One end of a driven 50 mm conveyor roller must turn neighbouring idlers through ribbed PJ belts (ISO 9982), on nine grooves at 2.34 mm pitch, 43 mm over the ribs. Measured outward from the tube's end face, the middle groove lies at 17.4 mm, two ball bearings of 32 mm outside diameter fill 6.5 to 24.5 mm, a fixed shaft has a 20 mm collar up to 27 mm, and the conveyor's side plate stands at 35.5 mm, with a 5 mm spanner to pass in front of it. Inward, the steel tube is bored 47.9 mm for 38 mm, and a bearing sleeve reaches 21 mm in, 32.035 mm across where it has to be gripped, from 9 mm inside to 1.5 mm outside. Allow for 300 N of belt pull, 640 N of goods on the tube, 2.8 N m, dust and splashes; 50,000 a year.

The belts pull almost straight over the bearing pair: the middle groove is 1.9 mm from the pair's centre, so little of the 300 N bends the joint with the tube. That joint is a 21 mm spigot, pressed in with 0.06 mm of interference up to a 50 mm flange that covers the tube's end.

Die-cast A380 suits 50,000 a year. A solid spigot would be 8 mm thick, against 3.4 mm under the grooves, and would shrink into pores. It is therefore cored to a wall of 2.5 to 3 mm with eight inward ribs, whose ends hold the sleeve.

One straight bore of 31.975 mm takes sleeve and bearings. It is turned in one chucking with the spigot, so pulley and tube run true. Its drawn grip of 0.025 mm on the bearings would open after 0.025 / (32 × 0.000011) = 71 K of warming. But the bore is held to ±0.008 mm and a bearing may be 0.011 mm under size, so the least grip is 0.025 - 0.008 - 0.011 = 0.006 mm, which opens after 17 K. The loosest bearings may therefore creep round in a hot hall and wear the aluminium, though lip and sleeve still keep them in place lengthwise. So both outer rings must go in with a thin film of retaining compound, kept off the seals.

A 5.5 mm lip stops the bearings and leaves a 1 mm gap round the collar against splashes. The pulley ends at 30 mm, which leaves 5.5 mm for the spanner. The outer face has two small dimples.

CAD program (CadQuery, mm):

```python
"""Pulley."""

import math
import cadquery as cq

PRESS = 0.06  # interference of the large turned seats, which are held to IT7
LEAD = 0.5
DRAFT, CAST_R = 1.5, 0.7
RIBS, RIB_W = 8, 2.5  # in the cored die castings
BIG_OD = 32  # ISO 15, 6002
BIG_SEAT = BIG_OD - 0.025
TUBE_D = 50
TUBE_SEAT = 47.9
FLANGE_R = 1.5
PULLEY_D, PULLEY_L, PULLEY_FLANGE, PULLEY_SPIGOT = 43, 30, 3.5, 21
GROOVES, GROOVE_PITCH, GROOVE_ANGLE, RIB_TIP_R = 9, 2.34, 40, 0.2  # ISO 9982, profile PJ
GROOVE_FIRST, GROOVE_DEPTH, GROOVE_ROOT = 8, 2.1, 0.5
PULLEY_LIP, PULLEY_HOLE, PULLEY_RECESS_D, PULLEY_RECESS = 5.5, 22, 27, 0.4
DIMPLE_D, DIMPLE_DEPTH, DIMPLE_CIRCLE, DIMPLE_ANGLE = 2, 1.2, 36, 31
PULLEY_POCKETS = 24, 43, 22


def room_outline(inside, outside, z):
    """The rounded outline of the room between two ribs, at height z above its mouth."""
    inset = z * math.tan(math.radians(DRAFT))
    r_in, r_out = inside / 2 + inset, outside / 2 - inset
    rib = RIB_W / 2 + inset
    pitch = 2 * math.pi / RIBS

    def at(r, angle):
        return r * math.cos(angle), r * math.sin(angle)

    a_in, a_out = math.asin(rib / r_in), math.asin(rib / r_out)
    wire = (
        cq.Workplane("XY", origin=(0, 0, z))
        .moveTo(*at(r_in, a_in))
        .lineTo(*at(r_out, a_out))
        .threePointArc(at(r_out, pitch / 2), at(r_out, pitch - a_out))
        .lineTo(*at(r_in, pitch - a_in))
        .threePointArc(at(r_in, pitch / 2), at(r_in, a_in))
        .close()
        .val()
    )
    return wire.fillet2D(1.4 - inset, wire.Vertices())


def die_core(inside, outside, depth):
    """A drafted room with a filleted floor."""
    outlines = [room_outline(inside, outside, z) for z in (0, depth)]
    core = cq.Workplane(obj=cq.Solid.makeLoft(outlines, True))
    return core.faces(">Z").edges().fillet(CAST_R)


groove_top = GROOVE_ROOT + 2 * GROOVE_DEPTH * math.tan(math.radians(GROOVE_ANGLE / 2))
grooves = [GROOVE_FIRST + n * GROOVE_PITCH for n in range(GROOVES)]

seat_r, bore_r = (TUBE_SEAT + PRESS) / 2, BIG_SEAT / 2
pulley = (
    cq.Workplane("XZ")
    .polyline([
        (bore_r + LEAD, -PULLEY_SPIGOT),
        (seat_r - LEAD, -PULLEY_SPIGOT),
        (seat_r, -PULLEY_SPIGOT + LEAD),
        (seat_r, 0),
        (TUBE_D / 2, 0),
        (TUBE_D / 2, PULLEY_FLANGE),
        (PULLEY_D / 2, PULLEY_FLANGE),
        (PULLEY_D / 2, PULLEY_L),
        (PULLEY_RECESS_D / 2, PULLEY_L),
        (PULLEY_RECESS_D / 2 - PULLEY_RECESS, PULLEY_L - PULLEY_RECESS),
        (PULLEY_HOLE / 2, PULLEY_L - PULLEY_RECESS),
        (PULLEY_HOLE / 2, PULLEY_L - PULLEY_LIP),
        (bore_r, PULLEY_L - PULLEY_LIP),
        (bore_r, -PULLEY_SPIGOT + LEAD),
    ])
    .close()
    .revolve(360, (0, 0, 0), (0, 1, 0))
)
pulley = (
    pulley.edges("%CIRCLE")
    .filter(lambda e: abs(e.Center().z - PULLEY_FLANGE) < 0.01)
    .fillet(FLANGE_R)
)
pulley = pulley.faces(">Z").edges(cq.selectors.RadiusNthSelector(-1)).fillet(1)

groove_rings = cq.Workplane("XZ")
for z in grooves:
    groove_rings = groove_rings.polyline([
        (PULLEY_D / 2, z - groove_top / 2),
        (PULLEY_D / 2, z + groove_top / 2),
        (PULLEY_D / 2 - GROOVE_DEPTH, z + GROOVE_ROOT / 2),
        (PULLEY_D / 2 - GROOVE_DEPTH, z - GROOVE_ROOT / 2),
    ]).close()
pulley = pulley.cut(groove_rings.revolve(360, (0, 0, 0), (0, 1, 0)))
pulley = (
    pulley.edges("%CIRCLE")
    .filter(lambda e: abs(e.radius() - PULLEY_D / 2) < 0.01
            and grooves[0] - groove_top < e.Center().z < grooves[-1] + groove_top)
    .fillet(RIB_TIP_R)
)

# The cored rooms between the ribs of a die casting.
core = die_core(*PULLEY_POCKETS).translate((0, 0, -PULLEY_SPIGOT))
for n in range(RIBS):
    pulley = pulley.cut(core.rotate((0, 0, 0), (0, 0, 1), n * 360 / RIBS))

result = (
    pulley.copyWorkplane(cq.Workplane("XY", origin=(0, 0, PULLEY_L)))
    .polarArray(DIMPLE_CIRCLE / 2, DIMPLE_ANGLE, 360, 2)
    .hole(DIMPLE_D, DIMPLE_DEPTH)
)
```
